A training drone of 24 kg, loaded, lands on two parallel runners. Students put it down hard and often tail first.

- Two legs meet each runner, 68 mm to either side of its middle. Their clamps take a 20 mm round and cover 24 mm to each side of the leg.
- An M3 bolt passes through runner and clamp at each leg, 20° off the horizontal.
- Rubber shoes push onto both ends and carry the runner's axis 15 mm above the ground.
- Ground contact must span at least 550 mm fore and aft.
- Worst landing: 3 g on the two tail ends together, without a lasting bend.
- A bent runner must be cheap to replace.
- Grass, water and grit; 3,000 a year.

At 3 g the two tail ends share 24 × 9.81 × 3 = 706 N, or about 353 N each. That decides the wall.

I saw the runner from 20 mm tube, 640 mm long, so the ground contact reaches 320 mm from the middle. The clamp ends at 92 mm, which leaves a lever of 228 mm and 80 N m. With a 1.5 mm wall the section modulus is 375 mm³ and the stress 214 MPa, against a yield of 240 for 6061-T6. A 1 mm wall would see 298 MPa and stay bent.

The two 3.2 mm bolt holes lie only 20° off the horizontal, near the tube's neutral axis, where they weaken it little. Apart from them the tube is plain, so a spare needs only sawing, drilling and anodising.

CAD program (CadQuery, mm):

```python
"""Skid, along z from one end, so its middle is at z = 320. As fitted, x points outward and -y up."""

import cadquery as cq

SKID_L = 640
LEG_D = 20
LEG_Y = 68
SPLAY = 20
SKID_WALL = 1.5

SKID_HOLES = [(0, SKID_L / 2 + y) for y in (-LEG_Y, LEG_Y)]

holes = (
    cq.Workplane("YZ")
    .pushPoints(SKID_HOLES)
    .circle(3.2 / 2)
    .extrude(LEG_D, both=True)
    .rotate((0, 0, 0), (0, 0, 1), -SPLAY)
)

tube = (
    cq.Workplane("XY")
    .circle(LEG_D / 2)
    .circle(LEG_D / 2 - SKID_WALL)
    .extrude(SKID_L)
    .cut(holes)
)

result = tube
```
